This piece receives a charging dock's tongue in the nose of a robotic mower and holds the two contacts.

- Datum: the tongue's centre line, at the inner edge of the bumper's 76 × 25 mm mouth; depth runs inward.
- The bumper floats and can come 7 mm inward.
- Tongue and deflected contacts need 70 × 22 mm clear, to 38 mm deep.
- Contacts: two bronze leaves, 16 × 0.4 mm, entering from behind 33 mm either side of centre and leaning in to 27.7 mm at 23.6 mm depth. Their tails lie on the rear face, each with a screw hole 20 mm from centre.
- Chassis: front wall at 64.5 mm depth; two bosses facing down, 15.5 mm above centre, at ±48 mm and 44 mm depth, for 3.5 mm screws.
- A rubber post stands above, on the centre plane at 33 mm depth. Its 10 mm sleeve and its screw go in from below, through this piece.
- Docking push 50 N; rain, sun, 25.2 V. 30,000 a year.

The socket must stay put while the bumper moves, so its front edge lies 8 mm behind the mouth. The bumper's whole travel is 7 mm, and an edge at that depth would leave no gap for tolerances: in a hard collision the mouth could strike the socket. The further 1 mm is that gap. Weather and live contacts call for an insulating plastic that stands sunlight: ASA, injection moulded.

It is a box with 2.6 mm walls, open to the front. Inside it measures 75 × 24.5 mm at the mouth and about 74 × 23.5 mm at the back, because the core draws out forward. That still clears the tongue.

Each leaf enters through a 5.8 × 16.6 mm slot in the rear wall. An upright rib inside gives it a rest, so its tip keeps its place between dockings. The ribs end 40 mm deep, beyond the tongue. Two bosses on the rear wall take the contacts' screws.

Wings at the top, about 2.8 mm thick at the screws, meet the chassis' bosses. Low ribs stiffen the floor. For the post, a 16 mm hole in the floor and a 12 mm hole in the roof pass sleeve, screw and driver.

The part in build123d (millimetres):

```python
"""Charging socket, placed as in the mower: x to the mower's left, y toward its tail, z up from the ground.
The brief's datum lies at x = 0, y = -373, z = 107, so depth is y + 373."""

import math
from build123d import *

def oblong(w, h, r, x=0, y=0):
    """Corners (x, y, radius) of a rounded rectangle."""
    return [(x + a * w / 2, y + b * h / 2, r) for a, b in ((1, -1), (1, 1), (-1, 1), (-1, -1))]


SIDES = (1, -1)             # left, right
FLOAT, BUFFER_GIVE = 5, 2   # the shell gives this much in a collision, and its rubber buffers at most so much more
DRAFT = math.tan(math.radians(1))
SLIGHT = math.tan(math.radians(0.6))
THIN_FILLET = 1.2
PILOT_29 = 2.45
CLEAR_35 = 3.9
MOUTH_W, MOUTH_H, MOUTH_Z, MOUTH_Y = 76, 25, 107, -373
POSTS = [(94, 107), (0, -340)]
SOCKET_SCREWS, SOCKET_TOP = [(48, -329)], 122.5
SUB = Mode.SUBTRACT
FRONT_VIEW = Plane((0, 0, 0), x_dir=(1, 0, 0), z_dir=(0, -1, 0))    # sketch x, z; runs toward the nose


def pairs(spots):
    return [(s * x, y) for x, y in spots for s in (SIDES if x else (1,))]


def polar(r, degrees, x=0, y=0):
    return x + r * math.cos(math.radians(degrees)), y + r * math.sin(math.radians(degrees))


def outline(corners, grow=0):
    """A closed wire through corners (x, y, radius), moved outward by grow."""
    points = [Vector(c[0], c[1]) for c in corners]
    hand = math.copysign(1, sum(a.cross(b).Z for a, b in zip(points, points[1:] + points[:1])))
    turns = []
    for k, p in enumerate(points):
        come, go = (p - points[k - 1]).normalized(), (points[(k + 1) % len(points)] - p).normalized()
        out = Vector(come.Y + go.Y, -come.X - go.X) * (hand / (1 + come.dot(go)))
        convex = math.copysign(1, come.cross(go).Z * hand)
        p, r = p + out * grow, corners[k][2] and max(corners[k][2] + convex * grow, 0.3)
        half = math.acos(come.dot(go)) / 2
        turns.append((p - come * r * math.tan(half), p + (go - come).normalized() * r * (1 / math.cos(half) - 1), p + go * r * math.tan(half), r))
    edges = []
    for k, (start, middle, end, r) in enumerate(turns):
        edges.append(Edge.make_line(turns[k - 1][2], start))
        if r:
            edges.append(Edge.make_three_point_arc(start, middle, end))
    return Wire(edges)


def prism(corners, z0, z1, grow0=0, grow1=None, on=Plane.XY):
    """The outline from z0 to z1, grown by grow0 and grow1 at its ends."""
    start = on.offset(z0).location * outline(corners, grow0)
    if grow1 is None or grow1 == grow0:
        return Solid.extrude(Face(start), on.z_dir * (z1 - z0))
    return Solid.make_loft([start, on.offset(z1).location * outline(corners, grow1)], ruled=True)


def drafted(corners, z0, z1, grow=0, draft=DRAFT, on=Plane.XY):
    """The outline at z0, narrowing toward z1 (widening, with a negative draft)."""
    return prism(corners, z0, z1, grow, grow - abs(z1 - z0) * draft, on)


def cone(d0, d1, z0, z1, x=0, y=0, on=Plane.XY):
    base = Plane(on.from_local_coords((x, y, z0)), z_dir=on.z_dir * math.copysign(1, z1 - z0))
    return Solid.make_cylinder(d0 / 2, abs(z1 - z0), base) if d0 == d1 else Solid.make_cone(d0 / 2, d1 / 2, abs(z1 - z0), base)


def rod(d, z0, z1, x=0, y=0, on=Plane.XY):
    return cone(d, d, z0, z1, x, y, on)


def boss(d, tip, root, x=0, y=0, on=Plane.XY):
    """A drafted boss or core pin, d across at its tip."""
    return cone(d, d + 2 * SLIGHT * abs(root - tip), tip, root, x, y, on)


def bore(d, mouth, end, x=0, y=0, on=Plane.XY):
    """A cored hole, d across at its mouth."""
    return cone(d, d - 2 * SLIGHT * abs(end - mouth), mouth, end, x, y, on)


def rib(a, b, t, tip, root, on=Plane.XY):
    """A drafted rib from a to b, t thick at its tip."""
    side = Vector(b[1] - a[1], a[0] - b[0]).normalized() * (t / 2)
    return drafted([(p[0] + s * side.X, p[1] + s * side.Y, 0) for p, s in ((a, 1), (b, 1), (b, -1), (a, -1))], tip, root, draft=-SLIGHT, on=on)


def mirrored(*shapes):
    return [*shapes, *(s.mirror(Plane.YZ) for s in shapes)]


FRONT_GAP = 1               # left for tolerances between the socket and the bumper's mouth at full travel
SOCKET_FRONT, SOCKET_BACK, SOCKET_T = MOUTH_Y + FLOAT + BUFFER_GIVE + FRONT_GAP, -317, 2.6
CONTACT_SCREW_X, CONTACT_W, CONTACT_T = 20, 16, 0.4
CONTACT_ROOT = 33
CONTACT_BENDS = (99, 34)
CONTACT_REST = 16

mouth = oblong(MOUTH_W - 1, MOUTH_H - 0.5, 4, 0, MOUTH_Z)
with BuildPart() as socket:
    add(drafted(mouth, -SOCKET_FRONT, -SOCKET_BACK, SOCKET_T, SLIGHT, FRONT_VIEW))
    add(mirrored(drafted(oblong(23, 3.6, 0, 43, SOCKET_TOP - 1.4), -SOCKET_FRONT, 322, 0, SLIGHT, FRONT_VIEW)))      # wings for its screws
    # ribs under its floor
    floor, front, back = MOUTH_Z - MOUTH_H / 2, SOCKET_FRONT + 0.5, SOCKET_BACK - 1.5
    ribs = [((15, front), (15, back)), ((32, front + 0.5), (27, -348)), ((27, -348.6), (27, back))]
    add([*mirrored(*(rib(a, b, 1.5, floor - 5, floor - 1) for a, b in ribs)), rib((-27.75, back), (27.75, back), 1.5, floor - 5, floor - 1)])
    room = drafted(mouth, -SOCKET_FRONT, -SOCKET_BACK + SOCKET_T, 0, SLIGHT, FRONT_VIEW)
    add(room.fillet(THIN_FILLET, room.edges().group_by(Axis.Y)[-1]), mode=SUB)
    add([boss(6, -SOCKET_BACK + 10, -SOCKET_BACK + 1, x, MOUTH_Z, FRONT_VIEW) for x in (CONTACT_SCREW_X, -CONTACT_SCREW_X)])
    x, y = polar(CONTACT_REST, -CONTACT_BENDS[0], CONTACT_ROOT - CONTACT_T / 2 - 1, SOCKET_BACK + CONTACT_T / 2)
    add(mirrored(rib((x, MOUTH_Z - 6), (x, MOUTH_Z + 6), 2, -y, -SOCKET_BACK + 1, FRONT_VIEW)))        # the contacts bear on these
    add(cone(21, 20.6, MOUTH_Z - MOUTH_H / 2 - 1, MOUTH_Z - MOUTH_H / 2 - 6, *POSTS[1]))      # collar under the floor, round the hole for the post's sleeve and screw
    add([*mirrored(prism(oblong(5.8, CONTACT_W + 0.6, 0.3, CONTACT_ROOT + 1, MOUTH_Z), -SOCKET_BACK - 1, -SOCKET_BACK + 4, on=FRONT_VIEW),
                   bore(PILOT_29, -SOCKET_BACK, -SOCKET_BACK + 11, CONTACT_SCREW_X, MOUTH_Z, FRONT_VIEW)),
         rod(16, 80, MOUTH_Z, *POSTS[1]), rod(12, MOUTH_Z, 130, *POSTS[1]), *(rod(CLEAR_35, 110, 130, *p) for p in pairs(SOCKET_SCREWS))], mode=SUB)

result = socket.part
```
